The bowl is the base of a six-sided outdoor lantern, two of whose corners lie on a line parallel to the wall. Heights are from the arm's hub, a flat 20.6 mm across with an M10 x 1 nipple and a 3.6 mm peg, 2.5 high, 8.2 mm from the axis toward the wall. A nut 14 across flats, on an 18 mm washer, clamps the bowl. Six window panels rest at 84.5, each on an M4 screw 66 mm out and 9 mm off its side's middle. Their sills form a ring 91.5 mm from axis to flat, with its foot at 77.7 and an ear at each corner, 22 mm wide at its tip, 105 mm out. A motor plate rests at 78.5 on two M4 screws, 67 mm out toward the corners parallel to the wall. Ornaments hang on M3 screws, 95 mm out at each corner. Rain must drain. The bowl carries 120 N down, or 50 N sideways 430 mm up. 10,000 a year.

Everything stands on a small hub and spreads to a wide hexagon, so the shape is an inverted dome: a neck, a ribbed shell and a flat brim. It is die cast in A380 along its axis, which draws shell, bosses and lip together, then drilled, tapped and powder coated.

The neck has a 6 mm floor for the clamp. The sideways push bends it with 50 × 424 = 21 Nm. The two drain holes in its wall leave 870 mm³, so that is 24 MPa; even three times as much at a hole's edge is under half of A380's yield, 160 MPa. A 4.2 mm blind hole takes the peg.

The brim's lip stands 1 mm outside the sills. Inside it runs a thin dam, 2 mm higher than the lip, so a full brim spills outward and not into the wiring. Six 6 mm holes drain the brim. Two 4 mm holes, level with the neck's floor and toward the wall, let out what still gets in. Bosses 7.5 mm across carry panels and motor plate at their own levels.

CAD program (CadQuery, mm):

```python
"""Bowl, drawn upside down: the hub's flat is at z = 75, the brim's outer face at z = 0, and -Y faces the wall."""

from math import cos, radians, sin, tan
import cadquery as cq

WALL = 2.5  # castings
CORNERS = range(0, 360, 60)
PITCH = {3: 0.5, 4: 0.7, 6: 1, 10: 1}  # M10 x 1 is the lamp-tube thread
CLEAR = {3: 3.4, 4: 4.5, 5: 5.5, 6: 6.6, 10: 10.5, 12: 12.5}
M4_DEEP = 8.2
HUB_SEAT = 69.5
DOME_H = 75
LIP_H = 7
COVE_H = 17
BOWL_Z = HUB_SEAT + DOME_H
BRIM, LIP_W, FINIAL_R = 96, 3.5, 95
EAR, EAR_GROWTH = (91, 7, 8.5), (1.05, 0.3, 0.45)  # tip radius, half widths at tip and root, for a hexagon 78 from axis to flat; growth with the hexagon
DOME_R, DOME_SINK, RIB, RIB_GROUP, RIB_TURN = 67, 4, 4.7, 30, 2  # the last three in degrees
DOME_RING = [(0, -1), (73.8, -1), (73.8, 0), (72.9, 1, -0.25), (69.5, 10, 1), (0, 10.5)]
DOME_NECK = [(0, 58), (15.2, 58), (12.5, DOME_H - 0.6), (11.9, DOME_H), (0, DOME_H)]
NECK_FLOOR = 69
DOME_ROOM = [(0, -WALL), (71.5, -WALL), (70.3, -1), (67.5, 7.7, 0.8), (63.3, 9), (13, 59.3, 10.2), (11.6, 61.5), (10.9, NECK_FLOOR), (0, NECK_FLOOR)]
BOSS_D, BOSS_R, DECK_Z = 7.5, 67, 148  # bosses under the motor plate
LUG_X, LUG_N, LUG_H = 9, 66, 9.5  # bosses under the panels, off centre so that a driver passes the ornament at the panels' tops
DAM = [(76, -1), (76.2, -LIP_H - 2), (77.8, -LIP_H - 2), (78, -1)]  # higher than the lip, so that a full brim spills outward
BRIM_DRAIN, BRIM_DRAIN_R = 6, 89  # one under the foot of each sill
NECK_DRAIN, NECK_DRAIN_R, NECK_DRAIN_L = 4, 14, 4.5  # level with the neck's floor, toward the wall; the hub nut baffles them
COVE = [(91.3, 0), (82.5, 6), (78, COVE_H)]
INDEX_R = 8.2
INDEX_HOLE = (4.2, 3)


def polar(r, angle):
    return r * cos(radians(angle)), r * sin(radians(angle))


def spin(angle):
    return cq.Location((0, 0, 0), (0, 0, 1), angle)


def facing_out(x, y, z):
    return cq.Location((x, y, z), (1, 0, 0), 90)


def flipped(x, y, z):
    return cq.Location((x, y, z), (1, 0, 0), 180)


LUG_BOSSES = [spin(a) * flipped(LUG_X, LUG_N, -LUG_H) for a in CORNERS]
BOWL_BOSSES = LUG_BOSSES + [flipped(x, 0, BOWL_Z - DECK_Z) for x in (-BOSS_R, BOSS_R)]
NECK_DRAINS = [spin(a) * facing_out(0, -NECK_DRAIN_R, NECK_FLOOR + 0.3 - NECK_DRAIN / 2) for a in (-30, 30)]
INDEX_SEAT = cq.Location((0, -INDEX_R, DOME_H))


def placed(body, locations):
    """A copy of the body at each location."""
    return cq.Workplane("XY").newObject([body.val().moved(place) for place in locations])


def contour(points, plane="XY"):
    """A closed wire of straights and arcs."""
    line = cq.Workplane(plane).moveTo(*points[0][:2])
    for x, y, *sagitta in points[1:] + points[:1]:
        line = line.sagittaArc((x, y), -sagitta[0]) if sagitta else line.lineTo(x, y)
    return line.close()


def turned(outline):
    return contour(outline, "XZ").revolve(360, (0, 0, 0), (0, 1, 0))


def stack(section, rows, ruled=True):
    """A loft through section(size) at each height."""
    wires = [section(size).moved(cq.Location((0, 0, height))) for size, height in rows]
    return cq.Workplane(obj=cq.Solid.makeLoft(wires, ruled))


def peg(d, length, draft=1.5):
    """A boss, d across at z = 0, that widens downward."""
    return turned([(0, -length), (d / 2 + length * tan(radians(draft)), -length), (d / 2, 0), (0, 0)])


def cored(d, depth):
    """The cast lead of a hole that is drilled to d, downward from z = 0."""
    return peg(d - 0.1, depth, -1.5)


def blind(d, depth):
    """A drilled hole with its point, downward from z = 0."""
    return turned([(0, -depth - 0.3 * d), (d / 2, -depth), (d / 2, 0), (0, 0)])


def drilled_depth(d, thread):
    return thread + 1.6 * PITCH[d]


def tapped(d, thread):
    """A tapped hole, downward from z = 0."""
    core, depth = (d - PITCH[d]) / 2, drilled_depth(d, thread)
    return turned([(0, -depth - 0.6 * core), (core, -depth), (core, -thread), (d / 2, -thread), (d / 2, 0), (0, 0)])


def eared(flat):
    """The lantern's plan: a hexagon with an ear at each corner."""
    tip, half, root = (size + rate * (flat - COVE[-1][0]) for size, rate in zip(EAR, EAR_GROWTH))
    foot = (flat - root / 2) / cos(radians(30))
    points = []
    for a in CORNERS:
        c, s = polar(1, a)
        points += [(x * c - y * s, x * s + y * c) for x, y in ((foot, -root), (tip, -half), (tip, half), (foot, root))]
    return contour(points).val()


def brim(flat):
    plan = cq.Face.makeFromWires(eared(flat))
    return plan.fillet2D(3, plan.Vertices()).outerWire()


def reeded(angles, rise):
    """A round section with a reed from each angle to the next."""
    return lambda r: contour([(*polar(r, a), rise * r) for a in angles]).val()


def dome_casting():
    """Roof and bowl come from one die; z = 0 is the brim's outer face."""
    ribs = reeded([RIB_TURN + group + k * RIB for group in range(0, 360, RIB_GROUP) for k in range(4)], 0.026)
    meridian = [polar(DOME_R, a) for a in range(10, 80, 17)]
    room = (
        stack(eared, [(BRIM - LIP_W, -LIP_H), (BRIM - LIP_W - 0.3, -WALL)])
        .union(turned(DOME_ROOM))
        .cut(placed(peg(BOSS_D, 28), BOWL_BOSSES))
    )
    return (
        stack(brim, [(BRIM, -LIP_H), (BRIM - 0.2, -0.7), (BRIM - 0.9, 0)])
        .union(turned(DOME_RING))
        .union(stack(ribs, [(r, z - DOME_SINK) for r, z in meridian], ruled=False))
        .union(turned(DOME_NECK))
        .cut(room)
        .union(turned(DAM))
        .union(placed(peg(BOSS_D, LUG_H - LIP_H), LUG_BOSSES))
        .cut(placed(cored(4 - PITCH[4], M4_DEEP - 0.7), BOWL_BOSSES))
    )


through_holes = (
    cq.Workplane("XY")
    .polarArray(FINIAL_R, 0, 360, 6)
    .circle(CLEAR[3] / 2)
    .moveTo(0, 0)
    .circle(CLEAR[10] / 2)
    .polarArray(BRIM_DRAIN_R, 30, 360, 6)
    .circle(BRIM_DRAIN / 2)
    .extrude(2 * DOME_H, both=True)
)

bowl = (
    dome_casting()
    .cut(through_holes)
    .cut(placed(blind(NECK_DRAIN, NECK_DRAIN_L), NECK_DRAINS))
    .cut(placed(blind(*INDEX_HOLE), [INDEX_SEAT]))
    .cut(placed(tapped(4, M4_DEEP), BOWL_BOSSES))
)

result = bowl
```
